Lowest point of a drone's HDPE spray tank: liquid leaves here for the pump, and a strainer is cleaned from here. Datum: the tank's flat underside, on the outlet's axis.

- The tank has a 46 mm hole in a 4 mm wall. The joint must be permanent and tight to pesticide.
- A screwed cap closes the bottom: M40 x 2, with 9 mm of thread starting 3 mm above its flange. A flat gasket, 56 x 40.5 x 2 mm, lies on the flange and must seal at hand torque.
- The strainer, 28 mm across and 27.1 mm high with a 37.6 mm top rim, stands 8 mm above that flange. It must not float up. Liquid enters it from above and leaves through its sides.
- A valve on a 40 mm extension points level to the rear. The extension screws into this part with a G1/4 thread, 9 mm long.
- The floor is 140 mm below; 80 mm must stay free under the cap.
- Pressure: 0.05 bar. Quantity: 200 a year.

A permanent, tight joint to HDPE means welding, so the boss is HDPE too, turned from rod so that it can be spin-welded. Its 45.7 mm spigot centres it in the tank's hole, and a 62 mm shoulder makes the weld.

The boss reaches 32 mm below the tank. Inside is a 38 mm bore, so liquid can flow round the strainer to the port. A lip at the top narrows it to 34 mm: the strainer's rim stays under it, with 0.6 mm of play once the gasket is squeezed by 0.3 mm.

The G1/4 port is tapped 12 mm below the tank, through a wall of 12 mm, enough for the extension's 9 mm thread. A plain spin weld, without a servo drive, stops at no set angle, so the port is drilled and tapped only after welding, toward the tank's rear.

The M40 x 2 thread runs from 2 to 11 mm above the lower end, with a relief beyond. The end face carries a bead only 1 mm wide and 0.8 mm high. It bites into the gasket at a torque that would not seat a full face.

CAD program (CadQuery, mm):

```python
"""Outlet boss."""

import cadquery as cq

TANK_WALL = 4
SPIN_PLAY, SPIN_LEAD = 0.3, 0.6  # the spigot's play in the tank's hole, and its chamfer
BEAD_W, BEAD_H, OUTLET_BEAD_D = 1, 0.8, 46  # the gasket is pressed on a narrow bead, which a hand's torque seats
BOSS_D, BOSS_H, BOSS_EDGE, BOSS_SPIGOT, BOSS_BORE, PORT_DOWN = 62, 32, 1, 46, 38, 12
PLUG_M = 40
PLUG_THREAD = 11
PLUG_RELIEF = 3
PLUG_RELIEF_D = 40.4
PLUG_MOUTH = 2
BOSS_THROAT = 34
BOSS_LIP = 2
G14 = 13.157


def turned(points):
    """A solid of revolution about z from its (radius, z) outline."""
    return cq.Workplane("XZ").polyline(points).close().revolve(360, (0, 0, 0), (0, 1, 0))


spigot, r, m, relief, end = (BOSS_SPIGOT - SPIN_PLAY) / 2, BOSS_D / 2, PLUG_M / 2, PLUG_RELIEF_D / 2, PLUG_THREAD - BOSS_H
bead, land = OUTLET_BEAD_D / 2, BEAD_H - BOSS_H
boss = turned([(BOSS_BORE / 2, TANK_WALL - BOSS_LIP), (BOSS_THROAT / 2, TANK_WALL - BOSS_LIP), (BOSS_THROAT / 2, TANK_WALL), (spigot - SPIN_LEAD, TANK_WALL),
               (spigot, TANK_WALL - SPIN_LEAD), (spigot, 0), (r, 0), (r, land + BOSS_EDGE), (r - BOSS_EDGE, land),
               (bead + BEAD_W + BEAD_H, land), (bead + BEAD_W, -BOSS_H), (bead, -BOSS_H), (bead - BEAD_H, land),
               (relief, land), (relief, PLUG_MOUTH - BOSS_H), (m, PLUG_MOUTH - BOSS_H), (m, end), (relief, end), (relief, end + PLUG_RELIEF), (BOSS_BORE / 2, end + PLUG_RELIEF)])
port = cq.Workplane("XZ", origin=(0, 0, -PORT_DOWN)).circle(G14 / 2).extrude(-BOSS_D)  # G1/4

result = boss.cut(port)
```
